Please design the lowest step of a wooden step ladder. A person of 890 N may stand on its middle, often in dusty or damp shoes, and the tread must be at least 75 mm deep.

Measure from the step's middle, front edge and underside. The rails have housings 19.2 mm high, with upright floors 490 mm apart; the bearings under the ends start 482 mm apart. A 4.5 mm steel rod runs from rail to rail, 36.2 mm behind the front edge and 3.25 mm above the underside. Two steel braces sit against the underside, each held by a 4 mm rivet 164.4 mm from the middle and 15.7 mm behind the front edge, with a 15 mm washer on top.

We make 20,000 ladders a year. Three shorter steps in each should come from the same stock.

The load gives 890 × 482 / 4 = 107 N·m at mid span. I use pine, 85 × 19 mm, with straight grain along the step. After all grooves the section modulus is about 4,700 mm³, so the stress is 23 MPa, against some 75 MPa where clear pine breaks. That margin needs graded wood without knots.

The section is moulded in long lengths and cut to 490 mm, so every groove runs right through and the shorter steps can share it. Seven shallow grooves, 1.2 mm deep at 10 mm pitch, give grip. They cost little strength at that depth. A 6 × 6 mm groove underneath clears the rod. The long edges are rounded to 3 mm.

The two brace holes are 4.2 mm, with a 16 mm counterbore 1.5 mm deep in the tread. It sinks the washer, so only the rivet's low head stands above the surface.

The part in OpenSCAD (millimetres):

```openscad
// Bottom step. Origin: the middle of its underside; the front edge is at y = -STEP_W / 2.

$fn = 96;
eps = 0.01;

SIDES = [-1, 1];
BOARD = 19;
EASE = 3;
LEAN = 17;
RAIL_W = 67;
FIRST_STEP = 310;  // along the frame
PITCH = 305;
STEP_W = 85;
STEP_NOSE = 6;
TOP_STEP_L = 310;
TAPER = 45;  // each step is TAPER longer than the one above
HOUSING = 4.7;  // depth of the rails' grooves at mid height; the shoulder under a step is 4 deep
TREAD_GROOVES = 7;
TREAD_PITCH = 10;
TREAD_D = 3;
TREAD_DEPTH = 1.2;
ROD_GROOVE = 6;  // the rod lies in a groove under the step
ROD_SUNK = 3.25;
BRACE_RUN = 66;
BRACE_Y = 102;
BRACE_HOLE_AT = 11;  // rivet from the bend, and sunk in the tread
SINK_D = 16;
SINK = 1.5;
SMALL_HOLE = 4.2;
COS = cos(LEAN);
SIN = sin(LEAN);
TAN = tan(LEAN);
SLOPE = TAPER / 2 / PITCH;
SPLAY = atan(SLOPE);
HALF = BOARD / 2 / cos(SPLAY);

// The point at height z that lies so far behind the climbing face.
function on_rail(z, behind = RAIL_W / 2) = [z * TAN + behind / COS, z];

// Half the distance between the rails' middles.
function rail_x(y, z) = FOOT_X - (y * SIN + z * COS) * SLOPE;

STEP_Z = FIRST_STEP * COS - BOARD;  // underside
STEP_Y = (STEP_Z + BOARD) * TAN - STEP_NOSE + STEP_W / 2;
STEP_L = TOP_STEP_L + 4 * TAPER;
FOOT_X = TOP_STEP_L / 2 - HOUSING + HALF + (FIRST_STEP + 4 * PITCH) * SLOPE;
ROD_Y = on_rail(STEP_Z + ROD_SUNK)[0] - STEP_Y;
BRACE_YAW = atan(SLOPE * SIN);
BRACE_REACH = BRACE_RUN + BRACE_HOLE_AT;  // from the rail to the rivet
RIVET_X = rail_x(BRACE_Y, STEP_Z) - HALF - BRACE_REACH * cos(BRACE_YAW);
RIVET_Y = BRACE_Y - STEP_Y - BRACE_REACH * sin(BRACE_YAW);

module tread_grooves() {
    for (i = [0 : TREAD_GROOVES - 1])
        translate([(i - (TREAD_GROOVES - 1) / 2) * TREAD_PITCH, BOARD + TREAD_D / 2 - TREAD_DEPTH])
            circle(d = TREAD_D);
}

module rod_groove() {
    translate([ROD_Y, 0])
        square([ROD_GROOVE, 2 * ROD_GROOVE], center = true);
}

module profile() {
    difference() {
        offset(r = EASE) offset(delta = -EASE)
            translate([-STEP_W / 2, 0])
                square([STEP_W, BOARD]);
        tread_grooves();
        rod_groove();
    }
}

module rivet_hole() {
    translate([0, 0, -eps])
        cylinder(d = SMALL_HOLE, h = BOARD + 2 * eps);
    translate([0, 0, BOARD - SINK])
        cylinder(d = SINK_D, h = SINK + eps);
}

module step() {
    difference() {
        rotate([90, 0, 90])
            linear_extrude(height = STEP_L, center = true)
                profile();
        for (side = SIDES)
            translate([side * RIVET_X, RIVET_Y, 0])
                rivet_hole();
    }
}

step();
```
